- Carries the battery, main switch, charging socket and two fuse holders of a three-wheeled robot.
- Datum: robot centre, at the tray's underside; y to the rear.
- It lies on three motor brackets, 46 mm wide, at the front and 60 degrees either side of the rear. Each has two M4 threads, 108 mm out and 15 mm to each side, and pushes inward with up to 70 N.
- Battery: 170 (across) x 62 x 38 mm, 850 g, strapped down on a 4 mm foam pad, which keeps it off the 2.2 mm high heads of the bracket screws. It enters from the side between y = 7.5 and 89.5.
- Posts, 15 mm square, stand 112 mm out every 60 degrees, starting at x = 112.
- Switch and socket: M12 bodies, worked from the rear. The lever ends 23 mm beyond the switch's seat, at most 155 mm from the centre.
- Fuse holders: one M4 screw each.
- Encoder leads rise through the middle. A deck lies 75 mm above.
- 400 a year.

Three supports suggest a triangle, and its sloping sides also pass clear of the posts. I cut it from 1.9 mm 5052-H32, with tips 52 mm wide over the 46 mm brackets. It braces them apart against their inward push.

The encoder leads need a window in the middle and the battery needs a front stop. One cut gives both: the stop is a flap folded up out of the window, 38 mm high, its rear face at y = 23. With a 1 mm pad on that face, the pack lies from y = 24 to 86, inside its way in. It overhangs the tray's rear edge by about 5 mm.

A 70 mm wide tongue runs back between the two rear posts, which leave 97 mm. It folds up into a panel with its outer face at y = 129, so the lever of a switch seated on its inner face ends at y = 150, inside the limit. Its two 12.4 mm holes are 35 mm apart. Further holes take the bracket screws, the fuse holders and cable ties.

CAD program (CadQuery, mm):

```python
"""Battery tray."""

import math
import cadquery as cq

SHEET_T = 1.9
BEND_R = 1.9  # inside radius in aluminium
SETBACK = SHEET_T + BEND_R
CLEAR = {2.2: 2.4, 3: 3.4, 4: 4.5, 5: 5.5}
WHEEL_ANGLES = (270, 30, 150)  # front, right, left
NOTCH_R = 116  # floor of the wheel notches, and outer face of the brackets
TRAY_BOLTS = [(108, v) for v in (-15, 15)]


def both(*points):
    """Each point and its mirror image in x."""
    return [(side * x, y) for x, y in points for side in (1, -1)]


def polar(angle, out, across=0):
    a = math.radians(angle)
    return out * math.cos(a) - across * math.sin(a), out * math.sin(a) + across * math.cos(a)


CORNER_R = 3
TRAY_TIP_W, TRAY_TIES = 52, [(78, v) for v in (-23, 23)]
TRAY_REAR = polar(WHEEL_ANGLES[1], NOTCH_R, TRAY_TIP_W / 2)[1]
FLAP_Y, FLAP_H, FLAP_W, FLAP_TOP_W, FLAP_SLOT_X, FLAP_SLOT_Z = 23, 38, 114, 68, 42, 13
TRAY_WINDOW_W, TRAY_WINDOW_FRONT = 122, -27
TRAY_WINDOW_SIDE = 11  # the window's sides run straight this far, to pass the brake's die
PANEL_Y, PANEL_W, PANEL_X, PANEL_Z, PANEL_HOLE = 129, 70, 17.5, 21, 12.4
PLUG_POLE_X = 3.6
FUSE_EAR = 11
FUSE_BOLTS = [(-70, -PLUG_POLE_X - FUSE_EAR), (0, 96 + FUSE_EAR)]


def fold(root, width, side):
    """A bend up from the sheet's edge at y = root, toward +y or -y by side."""
    mid = math.sqrt(0.5)
    return (
        cq.Workplane("YZ", origin=(-width / 2, 0, 0))
        .moveTo(root, 0)
        .threePointArc((root + side * SETBACK * mid, SETBACK * (1 - mid)), (root + side * SETBACK, SETBACK))
        .lineTo(root + side * BEND_R, SETBACK)
        .threePointArc((root + side * BEND_R * mid, SETBACK - BEND_R * mid), (root, SHEET_T))
        .close()
        .extrude(width)
    )


flap_root, panel_root = FLAP_Y + BEND_R, PANEL_Y - SETBACK

tips = [polar(a, NOTCH_R, side * TRAY_TIP_W / 2) for a in WHEEL_ANGLES for side in (-1, 1)]
tab = [(PANEL_W / 2, TRAY_REAR), (PANEL_W / 2, panel_root), (-PANEL_W / 2, panel_root), (-PANEL_W / 2, TRAY_REAR)]
plan = (
    cq.Workplane("XY")
    .polyline(tips[:4] + tab + tips[4:])
    .close()
    .extrude(SHEET_T)
    .edges("|Z")
    .filter(lambda e: e.Center().y < panel_root - 1)
    .fillet(1.5)
)
window = (
    cq.Workplane("XY")
    .polyline([
        (-FLAP_TOP_W / 2, TRAY_WINDOW_FRONT),
        (FLAP_TOP_W / 2, TRAY_WINDOW_FRONT),
        (TRAY_WINDOW_W / 2, TRAY_WINDOW_SIDE),
        (TRAY_WINDOW_W / 2, flap_root),
        (-TRAY_WINDOW_W / 2, flap_root),
        (-TRAY_WINDOW_W / 2, TRAY_WINDOW_SIDE),
    ])
    .close()
    .extrude(SHEET_T)
)
holes = (
    cq.Workplane("XY")
    .pushPoints([polar(a, *hole) for a in WHEEL_ANGLES for hole in TRAY_BOLTS + TRAY_TIES])
    .circle(CLEAR[4] / 2)
    .pushPoints(FUSE_BOLTS)  # for the fuse holders
    .circle(CLEAR[4] / 2)
    .extrude(SHEET_T)
)

flap = (
    cq.Workplane("XZ", origin=(0, FLAP_Y, 0))
    .polyline([(-FLAP_W / 2, SETBACK), (FLAP_W / 2, SETBACK), (FLAP_TOP_W / 2, FLAP_H), (-FLAP_TOP_W / 2, FLAP_H)])
    .close()
    .extrude(SHEET_T)
    .edges("|Y and >Z")
    .fillet(CORNER_R)
)
slots = (
    cq.Workplane("XZ", origin=(0, FLAP_Y, 0))
    .pushPoints(both((FLAP_SLOT_X, FLAP_SLOT_Z)))
    .slot2D(10, 4, 90)
    .extrude(SHEET_T)
)

panel = (
    cq.Workplane("XZ", origin=(0, PANEL_Y, 0))
    .center(0, (SETBACK + FLAP_H) / 2)
    .rect(PANEL_W, FLAP_H - SETBACK)
    .extrude(SHEET_T)
    .edges("|Y and >Z")
    .fillet(CORNER_R)
)
panel_holes = (
    cq.Workplane("XZ", origin=(0, PANEL_Y, 0))
    .pushPoints(both((PANEL_X, PANEL_Z)))
    .circle(PANEL_HOLE / 2)
    .extrude(SHEET_T)
)

result = (
    plan.cut(window)
    .cut(holes)
    .union(fold(flap_root, FLAP_W, -1))
    .union(flap.cut(slots))
    .union(fold(panel_root, PANEL_W, 1))
    .union(panel.cut(panel_holes))
)
```
